A servo horn tilts a camera through this link.

- Horn end: a 1.05 mm hole in a nylon arm 1.4 mm thick, countersunk from both faces to a land of 0.7 mm.
- Camera end: a brass journal 3.9 mm across and 1.5 mm long, held between a flange and a screw head. It can be put in place after the link.
- The two axes are parallel and 32.4 mm apart. The journal's middle lies within 0.1 mm of the arm's mid-plane.
- Behind the arm, the servo's case begins 3.2 mm from that mid-plane.
- Both ends turn by about ±50°.
- Force: up to 34 N, push and pull, when a hand blocks the camera.
- The user fits it without special tools.
- Quantity: 5,000 a year.

One bent wire can be link and both joints at once, so there are no clevises to buy or lose. The horn's hole sets the wire at 1 mm.

A Z bend threads through the horn and holds itself there. Its inside radius is 1.5 mm, which spring wire of this size accepts. The bend brings the wire out behind the arm, 0.5 mm clear of the servo's case. From there the long run leans back by 5°, so that the eye lies in the arm's plane.

The eye is 4.0 mm inside and wraps 300° round the journal, past both lines of push and pull.

The force passes 2.5 mm from the wire's centre at the eye: 34 × 2.5 / 0.098 = 870 MPa, or about 1,000 with the curvature. Soft wire would open up, so it is spring-hard stainless 301, which yields at about 1,400 MPa.

CAD program (build123d, mm):

```python
"""Pushrod. The origin is the middle of the horn's hole; the wire runs along +x to the eye."""

from math import cos, hypot, radians, sin, tan
from build123d import *

FOOT_H = 12.7
BASE_T = 1.6
BASE_TOP = FOOT_H + BASE_T
SERVO_L = 22.6
SERVO_W = 11.4
SERVO_NEAR = SERVO_W / 2
HORN_FACE = 10.5
HORN_T = 1.4
CRANK = 7
PLATFORM_TOP = BASE_TOP + HORN_FACE
SERVO_X, SERVO_Y = -7.9, 0.3
SERVO_Z = PLATFORM_TOP + SERVO_L - SERVO_NEAR
SHORT_HOLE = 5.1
PIVOT_HOLE = 4
TAB_HOLE_V = 3.2
SIDE_HOLE = (-14.1, 10.5)
HINGE_X, HINGE_Z = 24.4, PLATFORM_TOP + SHORT_HOLE
BOARD_Z = HINGE_Z - TAB_HOLE_V
ROD_D, ROD_TAIL = 1, 4.2
ROD_BEND, ROD_STRAIGHT = 2, 0.4  # Z bend: spring wire takes an inside radius of 1.5 d
ROD_SET = 5  # degrees by which the long run leans back into the horn's plane
EYE_R, EYE_ANGLE = (PIVOT_HOLE + ROD_D) / 2, 300  # wraps the bush past both lines of push and pull
ROD_Y = SERVO_Y - HORN_FACE + HORN_T / 2
CRANK_PIN = (SERVO_X, ROD_Y, SERVO_Z - CRANK)
ROCKER_PIN = (HINGE_X, ROD_Y, BOARD_Z + SIDE_HOLE[1])
ROD_CENTRES = hypot(ROCKER_PIN[0] - CRANK_PIN[0], ROCKER_PIN[2] - CRANK_PIN[2])
ROD_RUN = (ROD_CENTRES**2 - EYE_R**2) ** 0.5


def rod_path():
    """The pushrod's centre line from its tail to the eye: the Z bend, the long run and a slight set."""
    out, back = (ROD_STRAIGHT / 2 + ROD_BEND * tan(radians(angle / 2)) for angle in (90, 90 + ROD_SET))
    with BuildLine() as path:
        FilletPolyline((-ROD_TAIL, -out, 0), (0, -out, 0), (0, back, 0), (back / tan(radians(ROD_SET)), 0, 0), (ROD_RUN, 0, 0), radius=ROD_BEND)
    return path.wire()


with BuildPart() as rod:
    with BuildLine() as path:
        add(run := rod_path())
        eye = [(ROD_RUN + EYE_R * sin(radians(a)), 0, EYE_R * (cos(radians(a)) - 1)) for a in (0, EYE_ANGLE / 2, EYE_ANGLE)]
        ThreePointArc(*eye)
    with BuildSketch(Plane(run.vertices().sort_by(Axis.X)[0].center(), z_dir=(1, 0, 0))):
        Circle(ROD_D / 2)
    sweep(path=path.wire())

result = rod.part
```
